Spindle for the driven joint of a spraying arm. Six joints to a robot make 180 a year.

Distances are along the axis from the middle of the joint, plus toward the gearbox:
- Two bearings, 15 × 32 × 9, at −22 to −13 and +13 to +22, pressed on.
- Between them the arm's hub, bore 15.03, driven by a 5 × 5 × 20 key. The spindle is pushed in through the hub before the bearings go on.
- Gearbox output: bore 12 with a 4 mm keyway, open from +26 to +49, for a 4 × 4 × 20 key.
- Sensor magnet: a ring of 6 mm bore, from −33 to −26, glued on.

Torque is 7 N·m in steady work and 20 N·m at peak, reversing. The joint swings through 90° all day beside spray nozzles, and nobody will grease or paint it.

Spray and no paint point to stainless steel, and 303 turns cleanly, which matters for three diameters and two keyways.

The whole middle, from −22 to +22, is one ground diameter of 15.01 mm. It is a press fit in both bearings and still slides through the hub's 15.03, so the spindle goes in from one side.

The stub for the gearbox is 11.97 mm and ends at +48, 1 mm short of the bore's end. It is the weakest place. Its keyway is 2.5 mm deep and leaves a 9.5 mm core, where 20 N·m gives 119 MPa of shear. Steady work gives 42 MPa. Annealed 303 can yield at 190 MPa in tension, which is only 110 MPa in shear, so the peak could twist the stub for good. The bar must therefore be cold-drawn 303 with a proof stress of at least 350 MPa, or about 200 MPa in shear. With that I accept 119 MPa for a short peak.

Both keyways are closed at their ends, so the keys can't wander. The tail is 5.95 mm, which leaves a thin gap for the magnet's glue, and it ends flush with the magnet at −33.

CAD program (FreeCAD, mm):

```python
"""Shoulder shaft. Along z: the encoder's tail, the seats of bearings and hub, and the stub in the gearbox."""

import FreeCAD as App
import Part
from FreeCAD import Vector

KEY_DEPTHS = {4: (4, 2.5, 1.8), 5: (5, 3, 2.3), 6: (6, 3.5, 2.8)}  # DIN 6885 by width: height, depth in shaft, in hub
BLOCK_GAP = 26
SHOULDER_BEARING = (15, 32, 9)  # 6002
SHAFT_STUB, SHAFT_STUB_END, SHAFT_TAIL, SHAFT_TAIL_END = 12, 48, 6, -33
SHAFT_KEYS = [(5, 20, 0, SHOULDER_BEARING[0]), (4, 20, 36, SHAFT_STUB)]


def half_section(corners):
    """(radius, z) corners of a turned piece, to be revolved about z."""
    points = [Vector(r, 0, z) for r, z in corners]
    return Part.Face(Part.makePolygon(points + points[:1]))


def keyway_sketch(width, length, middle, shaft):
    """A closed keyway on the +x side of a shaft along z, on the plane of its floor."""
    x = shaft / 2 - KEY_DEPTHS[width][1]
    r = width / 2
    low, high = middle - length / 2, middle + length / 2
    a, b = Vector(x, -r, low + r), Vector(x, -r, high - r)
    c, d = Vector(x, r, high - r), Vector(x, r, low + r)
    edges = [
        Part.LineSegment(a, b).toShape(),
        Part.Arc(b, Vector(x, 0, high), c).toShape(),
        Part.LineSegment(c, d).toShape(),
        Part.Arc(d, Vector(x, 0, low), a).toShape(),
    ]
    return Part.Face(Part.Wire(edges))


SHAFT_R, SHAFT_HALF = SHOULDER_BEARING[0] / 2 + 0.005, BLOCK_GAP / 2 + SHOULDER_BEARING[2]
TAIL_R = SHAFT_TAIL / 2 - 0.025
SHAFT_OUTSIDE = [(TAIL_R - 0.4, SHAFT_TAIL_END), (TAIL_R, SHAFT_TAIL_END + 0.4), (TAIL_R, -SHAFT_HALF - 0.5), (SHAFT_R - 0.5, -SHAFT_HALF - 0.5), (SHAFT_R, -SHAFT_HALF), (SHAFT_R, SHAFT_HALF),
                 (SHAFT_R - 0.5, SHAFT_HALF + 0.5), (SHAFT_STUB / 2 - 0.015, SHAFT_HALF + 0.5), (SHAFT_STUB / 2 - 0.015, SHAFT_STUB_END - 0.5), (SHAFT_STUB / 2 - 0.515, SHAFT_STUB_END)]

shaft = half_section([(0, SHAFT_TAIL_END), *SHAFT_OUTSIDE, (0, SHAFT_STUB_END)]).revolve(Vector(0, 0, 0), Vector(0, 0, 1), 360)
for key in SHAFT_KEYS:
    shaft = shaft.cut(keyway_sketch(*key).extrude(Vector(10, 0, 0)))

result = shaft
Part.show(result)
```
